This is the filler for one brazed joint: a thin metal sleeve standing in a hole in a steel floor. It is laid on the floor first, and the sleeve is then lowered through it.

From the hole's axis and the floor's upper face:

- The hole is 4.0 mm in diameter and 3.2 mm deep, with 0.2 mm chamfers.
- The sleeve's neck in it is 3.93 mm in diameter.
- Above the floor the sleeve is 5.6 mm across, with a 0.5 mm radius on its lower outside corner.
- The next joint's axis is 7.9 mm away, and its filler must stay separate.

Both faces are nickel plated. The furnace reaches 980 °C, and the joint then sees ultra-high vacuum and 450 °C bakes, so no zinc or cadmium. We use 10,000 a year.

Fine silver melts at 962 °C, below the furnace's 980 °C, wets nickel and holds no zinc or cadmium. The ring is one turn of 0.5 mm wire, closed flat round a mandrel, so it needs no special preform.

The neck's gap takes π x 3.97 x 0.035 x 3.2 = 1.4 mm³. A ring of 6.05 mm mean diameter holds 3.7 mm³, which leaves silver for the chamfer, the space under the sleeve's corner and a fillet.

Its inside diameter is 5.55 mm, slightly less than the sleeve's 5.6 mm. It therefore tucks under the rounded corner, close to the gap it must fill, and still lets the sleeve sit on the floor. Outside it measures 6.55 mm, 1.35 mm from the next ring.

The part in CadQuery (millimetres):

```python
"""Foot ring."""

import cadquery as cq

SHELL_D = 5.6
SLEEVE_H = 4.0
CAP_H = 5.2
SEAL_H = 15.0
WIRE_D = 1.3
SHELL_T = 0.3
FILLER_D, RING_PLAY = 0.5, 0.05
BRAZE_GAP, METALLISING = 0.035, 0.025  # a side
CAP_BORE = 4.6
CAP_LAP = 2.5
INSULATOR_D = SHELL_D - 2 * (SHELL_T + BRAZE_GAP + METALLISING)
SPIGOT_D = CAP_BORE - 2 * (BRAZE_GAP + METALLISING)
INSULATOR_L = SEAL_H - CAP_H + CAP_LAP - SHELL_T
SHOULDER_AT = INSULATOR_L - CAP_LAP - FILLER_D
RINGS = {"Foot ring": (5.5, 0),  # on the floor, under the sleeve's corner
         "Braze ring": (INSULATOR_D, SLEEVE_H + SHELL_T / 4),  # this and the next two are for other joints, not drawn here
         "Cap ring": (SPIGOT_D, SHELL_T + SHOULDER_AT),
         "Wire ring": (WIRE_D, SEAL_H)}


def ring_radius(name):
    return (RINGS[name][0] + RING_PLAY + FILLER_D) / 2


name = "Foot ring"

# Drawn as laid on its seat; in the furnace it runs into the gap and leaves a fillet
ring = (
    cq.Workplane("XZ")
    .moveTo(ring_radius(name), FILLER_D / 2)
    .circle(FILLER_D / 2)
    .revolve(360, (0, 0, 0), (0, 1, 0))
)

result = ring
```
